Behind a toy robot's tinted visor sits a face that shows six lit squares and hides the electronics. Axes from the neck's centre: x right, y up, z forward.

The visor's rear rim lies at z 16, is 61 mm wide and runs from y 4 to 66. This part must keep it from moving back. The visor's inside is at z 37 in the middle and about 33 at x ±22. Helmet posts with pilot holes for 2.2 mm screws end at z 10.8, at (±34.3, 32), and are reached from behind.

The part carries an eye board of 42 x 31 x 1.2 mm, centred at y 33, with screw holes at (±9, 44.5). Its LEDs sit at x ±10.4 and ±16.8 on y 35.4, and at x -10.4 and 16.8 on y 29. An infrared receiver 4 mm high at (0, 22.5) must see forward as widely as its lens allows. A 0.3 mm diffuser film, 39 x 12 mm, covers the LEDs. 100,000 a year, indoors.

A window for the receiver would show and would narrow its view. Instead the whole mask is moulded in ABS with a blue dye that passes infrared, so the receiver looks straight through the wall.

A 1.2 mm flange lies against the visor's rim at z 16 and holds it forward. From there a dome with a 1.4 mm wall rises to a flat face at z 32, inside the visor's curve. Six holes of 3.5 mm square make the eyes, and the film is glued behind them.

The board screws to two 4.4 mm bosses that end at z 24.5. That leaves about 6 mm to the film, enough for the 4 mm receiver and for the LEDs' light to spread over each square.

The helmet's posts stand outside the visor's opening and further back than the flange. So a foot on each side steps back to z 10.8 and out to x ±34.3, where its screw goes in from behind.

The model, in build123d:

```python
"""Eye mask. Its blue is a dye that passes infrared, so the front receiver needs no window and sees as wide as its lens does."""

import math
from bisect import bisect
from itertools import accumulate
from build123d import *

RIB = 1.2
DRAFT = 0.7
CORE_DRAFT = 0.55
PILOT = 1.7
CLEAR = 2.5
BOSS = 4.4
SEAT = 1.4
CHEEK_Y = 32
VISOR_W, VISOR_TOP, VISOR_CORNER, VISOR_FOOT, VISOR_BACK = 61, 66, 62, 4, 16
EYE_Y, EYE_X, PIXEL, PIXEL_PITCH = 35.4, 13.6, 3.5, 6.4
PIXELS = [(s * EYE_X + i * PIXEL_PITCH / 2, EYE_Y - j * PIXEL_PITCH) for s in (-1, 1) for i, j in ((-1, 0), (1, 0), (1, 1))]
MASK = [(VISOR_BACK - RIB, 28, 28.2, 4), (24, 26.5, 25.5, 3.2), (32, 22.5, 16, 2.8)]  # Z, half width, half height, fullness
MASK_Y = 34
MASK_SCREWS = [(-34.3, CHEEK_Y), (34.3, CHEEK_Y)]
EYE_BOARD_Z = 24.5
EYE_SCREWS = [(-9, 44.5), (9, 44.5)]
SUB = Mode.SUBTRACT


def outline(*corners):
    """A sketch through corners (x, y); (x, y, r) is rounded."""
    face = Face(Wire.make_polygon([c[:2] for c in corners]))
    for c in corners:
        if len(c) > 2 and c[2]:
            face = face.fillet_2d(c[2], [face.vertices().sort_by_distance((c[0], c[1], 0))[0]])
    return face


def mirrored(*right):
    """A symmetric sketch from the corners of its right half, bottom to top."""
    return outline(*right, *[(-c[0], *c[1:]) for c in right[::-1] if c[0]])


def oblong(w, h, r=0, at=(0, 0)):
    return Pos(*at) * mirrored((w / 2, -h / 2, r), (w / 2, h / 2, r))


def slope(height, draft=DRAFT):
    return abs(height) * math.tan(math.radians(draft))


def prism(sketch, z0, z1, draft=DRAFT):
    """The sketch at z0, drawn to z1 and narrowing on the way."""
    solid = Solid.extrude(Pos(0, 0, z0) * sketch.face(), (0, 0, z1 - z0))
    sides = [f for f in solid.faces() if abs(f.normal_at().Z) < 1e-6]
    return solid.draft(sides, Plane((0, 0, z0), z_dir=(0, 0, z1 - z0)), draft) if draft else solid


def cone(d, z0, z1, at=(0, 0), draft=DRAFT):
    """d across at z0, narrowing toward z1."""
    base = Plane((*at, z0), z_dir=(0, 0, z1 - z0))
    return Solid.make_cone(d / 2, d / 2 - slope(z1 - z0, draft), abs(z1 - z0), base) if draft else Solid.make_cylinder(d / 2, abs(z1 - z0), base)


def pad(sketch, z0, z1, draft=DRAFT, mode=Mode.ADD):
    add(prism(sketch, z0, z1, draft), mode=mode)


def bosses(d, tip, root, places=((0, 0),), mode=Mode.ADD):
    """Round bosses, d across at the tip and drafted to the root."""
    add([cone(d, tip, root, at, -DRAFT) for at in places], mode=mode)


def holes(d, z0, z1, places=((0, 0),)):
    add([cone(d, z0, z1, at, 0) for at in places], mode=SUB)


def pilots(mouth, floor, places=((0, 0),)):
    """Drafted pilot holes for the tapping screws."""
    add([cone(PILOT + 0.08, mouth, floor, at, CORE_DRAFT) for at in places], mode=SUB)


def quadrant(a, b, n, lean=0.0):
    """Points at even steps along a half superellipse, from (a, 0) over (0, b) to (-a, 0)."""
    turns = [k * math.pi / 400 for k in range(401)]
    rise = [math.sin(t) ** (2 / n) if 0 < k < 400 else 0 for k, t in enumerate(turns)]
    fine = [Vector((a - lean * r) * math.copysign(abs(math.cos(t)) ** (2 / n), math.cos(t)), b * r) for t, r in zip(turns, rise)]
    run = [0, *accumulate((q - p).length for p, q in zip(fine, fine[1:]))]
    spots = [(bisect(run, s := run[-1] * k / 14) - 1, s) for k in range(1, 14)]
    return [fine[0], *(fine[i] + (fine[i + 1] - fine[i]) * ((s - run[i]) / (run[i + 1] - run[i])) for i, s in spots), fine[-1]], run[-1] / 14


def squircle(a, b, n):
    points = quadrant(a, b, n)[0]
    return Wire([Edge.make_spline([*points[:-1], *(-p for p in points[:-1])], periodic=True, parameters=list(range(29)))])


def visor_outline(inset=0.0):
    w, foot = VISOR_W / 2 - inset, VISOR_FOOT + inset
    return mirrored((0, foot - 0.9, 90), (w + 0.2, foot + 2.6, 13 - inset), (w - 0.6, VISOR_CORNER - inset, 2.6 - inset), (0, VISOR_TOP + 2.6 - inset, 112 - 4 * inset))


def mask_dome(inset):
    return Solid.make_loft([Pos(0, MASK_Y, z - inset * (0.5 + k / 4)) * squircle(a - inset, b - inset * (1.1 - k / 4), n) for k, (z, a, b, n) in enumerate(MASK)])


back, front = MASK[0][0], MASK[-1][0]
with BuildPart() as mask:
    pad(visor_outline(0.4), back, VISOR_BACK, 0)
    for x, y in MASK_SCREWS:
        w, seat, s = VISOR_W / 2, back - 4, math.copysign(1, x)
        foot = outline(*[(s * u, z) for u, z in ((w - 1.4, seat - SEAT), (abs(x) + 2.8, seat - SEAT), (abs(x) + 2.8, seat), (w + 0.1, seat), (w, VISOR_BACK), (w - 1.55, VISOR_BACK))])
        add(Pos(0, y) * (Plane.XZ * prism(foot, -5, 5, 0)))
    add(mask_dome(0))
    add(mask_dome(1.4), mode=SUB)
    bosses(BOSS, EYE_BOARD_Z, front - 1, EYE_SCREWS)
    pilots(EYE_BOARD_Z, front - 1.4, EYE_SCREWS)
    holes(CLEAR, back - 7, back, MASK_SCREWS)
    add([prism(oblong(PIXEL, PIXEL, 0, at), front - 2, front + 1, 0) for at in PIXELS], mode=SUB)

result = mask.part
```
